Under the product arm of a take-out robot, this part closes the arm's profile, carries the wrist and takes the drive of the vertical cylinder. Datum is the arm's axis at the profile's lower end. The profile, 55 × 32 mm, has four M5 threads at ±22 and ±10 mm. Below hangs the wrist's cylinder, 47 mm square and flat on top, held by four long M5 screws from beneath on a 32.5 mm square. The vertical cylinder's rod ends 55 mm to the front, across the profile's narrow side, in a joint with an M10 × 1.25 stud that offers 12 mm of thread. It pushes down with 394 N, or 640 N at the highest air pressure. A light hose bracket, with two screws 22 mm apart, goes on one side. Make 300 a year.

Three things meet in one plane here, so I use a flat plate, milled from 6061 and anodised. The stud sets its thickness: 12 mm uses all the thread it offers.

The rod pushes the plate away from the profile, so the two front screws hold it, 45 mm from the rod. With 59 mm of width there, less two 9.5 mm counterbores, 640 N gives 640 × 45 / (40 × 12² / 6) = 30 MPa, well under the 240 MPa at which 6061-T6 yields. The moment falls toward the rod, so the plate tapers to 26 mm at its tip, which saves weight on the moving arm.

The wrist's cylinder lies flat against the underside and partly covers the four screws into the profile. Their heads are therefore sunk 5.5 mm, for heads 5 mm high. The cylinder's own screws come up from below into M5 threads that go right through; they miss the counterbores by about 1 mm.

The hose bracket gets two M4 threads in the plate's edge, 22 mm apart, where nothing else needs the room.

CAD program (build123d, mm):

```python
"""Wrist plate."""

from build123d import *

RIGHT = (1, 0, 0)
DOWN = (0, 0, -1)
UP = (0, 0, 1)
BOTH = (-1, 1)
PITCH = {3: 0.5, 4: 0.7, 5: 0.8, 6: 1, 8: 1.25, 10: 1.5}  # ISO coarse threads
CLEAR = {3: 3.4, 4: 4.5, 5: 5.5, 6: 6.6, 8: 9, 10: 11}
SINK = {4: 8, 5: 9.5, 6: 11, 8: 14}  # counterbores for ISO 4762 heads
PROFILE_X = 55
CYLINDER_Y = 55
ROD_THREAD = 10
PROFILE_PORTS = [(x, y) for x in (-22, 22) for y in (-10, 10)]
END_T, END_Y1 = 12, 68
FLIP_BOLTS = 32.5
WRIST_Y0 = -24
STRIP_SCREWS = (-2, 20)


def drill(face, points, d, depth):
    """Holes that start at the points, in a face that looks that way."""
    with Locations(*[Plane(p, z_dir=face) for p in points]):
        Cylinder(d / 2, depth, align=(Align.CENTER, Align.CENTER, Align.MAX), mode=Mode.SUBTRACT)


def tap(face, points, d, depth, pitch=None):
    """Blind threads; the core hole runs three pitches deeper."""
    pitch = pitch or PITCH[d]
    drill(face, points, d, depth)
    drill(face, points, d - pitch, depth + 3 * pitch)


def counterbore(face, points, screw, sunk, depth):
    drill(face, points, CLEAR[screw], depth)
    drill(face, points, SINK[screw], sunk)


def outline(plane, corners):
    """A closed outline through (u, v) or (u, v, radius)."""
    area = sum(a[0] * b[1] - b[0] * a[1] for a, b in zip(corners, [*corners[1:], corners[0]]))
    with BuildSketch(plane) as shape:
        Polygon(*[c[:2] for c in corners[::1 if area > 0 else -1]], align=None)
        for corner in corners:
            if len(corner) > 2:
                fillet(shape.vertices().sort_by_distance((*corner[:2], 0))[0], corner[2])
    return shape.sketch


def square(side):
    return [(a * side / 2, b * side / 2) for a in BOTH for b in BOTH]


def arm_end(corners, rod_y):
    """The plate under an arm's profile; the floating joint of the cylinder's rod is screwed into it."""
    with BuildPart() as end:
        extrude(outline(Plane.XY, corners), -END_T)
        counterbore(DOWN, [(x, y, -END_T) for x, y in PROFILE_PORTS], 5, 5.5, END_T)
        drill(UP, [(0, rod_y, 0)], ROD_THREAD, END_T)
    return end.part


x = PROFILE_X / 2 + 2
with BuildPart() as end:
    add(arm_end([(-13, -END_Y1, 6), (13, -END_Y1, 6), (x, WRIST_Y0), (x, 28, 3), (-x, 28, 3), (-x, WRIST_Y0)], -CYLINDER_Y))
    drill(UP, [(u, v, 0) for u, v in square(FLIP_BOLTS)], 5, END_T)
    tap(RIGHT, [(x, y, -END_T / 2) for y in STRIP_SCREWS], 4, 6.5)

result = end.part
```
